Inside the upper arm of a measuring arm a carbon tube turns and carries the elbow. This part ends the tube, runs in a bearing and takes the elbow's yoke. Distances run back from the yoke's face.
- Yoke: recess 22 mm across and 3 mm deep; three M4 screws on a 30 mm circle; a 3 mm dowel at 16 mm radius, midway between two screws, pressed in on this side.
- Bearing: 40 x 52 x 7, inner ring 44 mm across, from 2 to 9.
- Tube: 42 x 40 mm, beginning at 9.
- A bundle of thin leads passes along the axis.
- Load: 11 N m of bending from the forearm.
- The yoke must come off for repair; the tube need not.
- Quantity: 600 a year.

Yoke, bearing and tube must share one axis, so this is a single turned piece of 6061-T6, with the bearing seat and the tube's spigot cut in one chucking.

The spigot is 39.85 mm across and 22 mm long, which leaves 0.15 mm in the tube for glue. It is bored to 37 mm to save weight. The bearing sits on a 40 mm seat against a 43.5 mm shoulder, just under the inner ring's 44.

Behind the yoke's face the end is solid for 9 mm, so that the M4 threads get their full length. If one screw alone held the 11 N m over the shoulder's far edge, it would pull 11 / 0.0368 = 300 N, which is little for an M4. A 21.95 mm pilot, 2.5 mm high, centres the yoke, and the dowel only sets its angle. The leads pass through a 14 mm hole.

The model, in CadQuery:

```python
"""Elbow fitting. The yoke's face is at z = 1; bearing and tube lie below it, toward -z."""

import math
import cadquery as cq

EDGE = 0.3
GLUE = 0.15
PRESS = 0.02
KEY, KEY_IN = (3, 6), 3.5  # dowels that clock a flange, and how deep they are pressed in
INNER_TUBE = (42, 40)


def sin(degrees):
    return math.sin(math.radians(degrees))


def cos(degrees):
    return math.cos(math.radians(degrees))


spigot_r = (INNER_TUBE[1] - GLUE) / 2

# Half section (radius, z), with its outside corners broken
half_section = [
    # Bearing seat and glued spigot of an inner tube's far fitting
    (18.5, -30 + EDGE),
    (18.5 + EDGE, -30),
    (spigot_r - 0.6, -30),
    (spigot_r, -30 + 0.6),
    (spigot_r, -8),
    (20, -8),
    (20, -1),
    # Flange
    (21.75 - EDGE, -1),
    (21.75, -1 + EDGE),
    (21.75, 1 - EDGE),
    (21.75 - EDGE, 1),
    # Centring boss and bore
    (10.975, 1),
    (10.975, 3.5 - EDGE),
    (10.975 - EDGE, 3.5),
    (7 + EDGE, 3.5),
    (7, 3.5 - EDGE),
    (7, -8 + EDGE),
    (7 + EDGE, -8),
    (18.5, -8),
]

fitting = cq.Workplane("XZ").polyline(half_section).close().revolve(360, (0, 0, 0), (0, 1, 0))

yoke_face = cq.Workplane("XY", origin=(0, 0, 1))

# Yoke screws
fitting = fitting.cut(yoke_face.polarArray(15, 0, 360, 3).circle(4 / 2).extrude(-9))

# For a dowel, pressed in
fitting = fitting.cut(
    yoke_face.moveTo(16 * cos(-60), 16 * sin(-60)).circle((KEY[0] - PRESS) / 2).extrude(-(KEY_IN + 1))
)

result = fitting
```
